A preload magnet has to hang below a moving table and face a steel bar across a 0.5 mm gap. Design the piece between them. The magnet is a pot type, 20 x 10 x 6.5 mm, tapped M4 in its back, and pulls 25 N. Its back lies 21 mm below the table's underside. From the table, one M4 screw on the centreline pulls the magnet up, and two M4 push screws, 7.5 mm either side along the 20 mm direction, press down to set the gap; they need about 1 mm to work in. Most posts stand in pairs at 14 mm pitch inside a 25.5 x 22 mm window in a plate below the table. Moving mass counts. Clean room. Six per stage, 120 a year.

With 21 mm from table to magnet and 1 mm left for adjustment, the post is 20 mm long. I give it the magnet's own outline, 20 x 10 mm with 3 mm corners. A pair at 14 mm pitch is then 24 mm wide and clears the window by 0.75 mm a side. The 20 mm length also puts solid metal under both push screws, whose outer edges reach 9.5 mm from the centre.

A 4.5 mm hole runs right through. The pull screw passes it freely and threads into the magnet, so post and magnet are clamped together and need no other fixing.

The load is only 25 N plus screw tension, so weight decides the material. In 6061-T6 the post weighs about 10 g; in steel it would be about 28 g. It is milled from bar, with flat square ends so that the magnet hangs parallel to its steel bar.

The model, in CadQuery:

```python
"""Magnet post, the way up it hangs. z = 0 is its upper end, 1 mm below the table's underside."""

import cadquery as cq

METRIC = {3: (0.5, 3.4, 6.2, 5.5, 2.5), 4: (0.7, 4.5, 8.2, 7, 3), 5: (0.8, 5.5, 10, 8.5, 4),
          6: (1, 6.6, 11, 10, 5), 8: (1.25, 9, 14, 13, 6)}
MAGNET_L = 20
MAGNET_W = 10
POST_H = 20


def make_magnet_post():
    return (
        cq.Workplane("XY")
        .box(MAGNET_L, MAGNET_W, POST_H, centered=(True, True, False))
        .translate((0, 0, -POST_H))
        .edges("|Z")
        .fillet(3)
        .faces(">Z")
        .workplane(origin=(0, 0, 0))
        .hole(METRIC[4][1])
    )


result = make_magnet_post()
```
